Cover for the base of an outdoor robot. Two of the same piece, one turned half round, meet at y = 0 and close it, so twenty are needed a year. Datum: the deck's top face at the centre of the pair, in mm.

What it meets:
- a housing rim below, 314 × 456 for the pair, corner radius about 21, with a foam seal on it;
- M4 threads in the deck at x ±101, y 217 and x ±146, y 40, screwed from above;
- hexagon pillars, 13 across flats, rising through it at x ±122, y 0 and 165;
- a 50 air duct at x 0, y 175;
- a flat pan, its underside at z 45. A foam tape frame, 280 × 422 outside and 8 wide, 7 thick when free, must be squeezed between pan and cover;
- a tow bar under the pan at the robot's rear, over one piece's end: its underside is at z 39, and its near edge runs along y 215 from x -134 to 134.

It carries no load but the foam's. Rain runs over it, and must not stand round the screws.

The cover only sheds water and backs a foam seal, so a printed PETG shell with 2.5 mm walls will do, and twenty a year do not pay for a mould. Split across the middle, each piece is 314 × 228 mm, which a mid-sized printer can take.

It is 40 mm high, so 5 mm remain under the pan and squeeze the 7 mm tape by 2 mm. The top is flat for that tape and is printed face down on the bed. The sides lean in towards the top by 7 mm, and the end by 14 mm, which takes it past the tow bar with 0.6 mm to spare.

The four screws stand on seats 7 mm up, at the foot of 9 mm wide notches that are open to the outside. Water drains off there, and the notch walls keep it out of the inside.

Pillar holes are 17 mm, 2 mm clear of the flats, and the ones at y = 0 are shared by both pieces. A rib 6 mm deep along the seam gives the bond a face.

The part in CadQuery (millimetres):

```python
"""Lid half."""

from math import radians, tan
import cadquery as cq

CLEAR = {3: 3.4, 4: 4.5, 5: 5.5, 6: 6.6}  # ISO 273 medium
WHEELBASE = 330
TUB_W = 314
TUB_L = 456
TUB_H = 111
TUB_DRAFT = 5
TUB_CORNER = 16
LID_H, LID_WALL, LID_INSET, NOTCH_W, NOTCH_FLOOR = 40, 2.5, (7, 14), 9, 7
LID_SEAM = 0.05
LID_RIB = 6
LID_END_SCREW, LID_SIDE_SCREW = (101, 217), (146, 40)
PILLAR_AF = 13
PILLAR_YS = (-WHEELBASE / 2, 0, WHEELBASE / 2)
DUCT_Y, DUCT_D = 175, 50  # air ways from body to base; the front one takes the leads too
FRAME_X = 122


def holes(d, places, z=0, length=16):
    """Cutters for through holes, centred on height z."""
    return cq.Workplane(origin=(0, 0, z)).pushPoints(places).circle(d / 2).extrude(length / 2, both=True)


def tub_inset(z):
    return (TUB_H - z) * tan(radians(TUB_DRAFT))


PILLARS = [(side * FRAME_X, y) for side in (1, -1) for y in PILLAR_YS]
LID_SCREWS = [(side * x, y) for x, y in (LID_END_SCREW, LID_SIDE_SCREW) for side in (1, -1)]
RIM_CORNER = TUB_CORNER + tub_inset(0) / 2


def lid_body(wall=0):
    sections = []
    for z in (0, LID_H - wall):
        w, l = [size - 2 * (lean * z / LID_H + wall) for size, lean in zip((TUB_W, TUB_L), LID_INSET)]
        section = cq.Sketch().rect(w, l).vertices().fillet(RIM_CORNER - wall)
        sections.append(section.moved(cq.Location(cq.Vector(0, 0, z))))
    return cq.Workplane().placeSketch(*sections).loft()


def notches(width, z=0):
    """Slots from the screws out through the rim."""
    (end_x, end_y), (side_x, side_y) = LID_END_SCREW, LID_SIDE_SCREW
    length = 2 * NOTCH_W + width
    return (
        cq.Workplane(origin=(0, 0, z))
        .pushPoints([(side * end_x, end_y + NOTCH_W) for side in (1, -1)])
        .slot2D(length, width, 90)
        .pushPoints([(side * (side_x + NOTCH_W), side_y) for side in (1, -1)])
        .slot2D(length, width)
        .extrude(LID_H)
    )


# The rib along the seam
rib = (
    cq.Workplane()
    .box(TUB_W, 2 * LID_WALL, LID_H, centered=(True, True, False))
    .cut(lid_body(LID_WALL + LID_RIB))
)
room = lid_body(LID_WALL).cut(notches(NOTCH_W + 2 * LID_WALL)).cut(rib)

half = (
    cq.Workplane(origin=(0, LID_SEAM, 0))
    .box(2 * TUB_W, TUB_L, 3 * LID_H, centered=(True, False, True))
)
lid = (
    lid_body()
    .cut(room)
    .intersect(half)
    .cut(notches(NOTCH_W, NOTCH_FLOOR))
    .cut(holes(CLEAR[4], LID_SCREWS, length=3 * NOTCH_FLOOR))
    .cut(holes(PILLAR_AF + 4, PILLARS, LID_H, LID_H))
    .cut(holes(DUCT_D, [(0, DUCT_Y)], LID_H))
)

result = lid
```
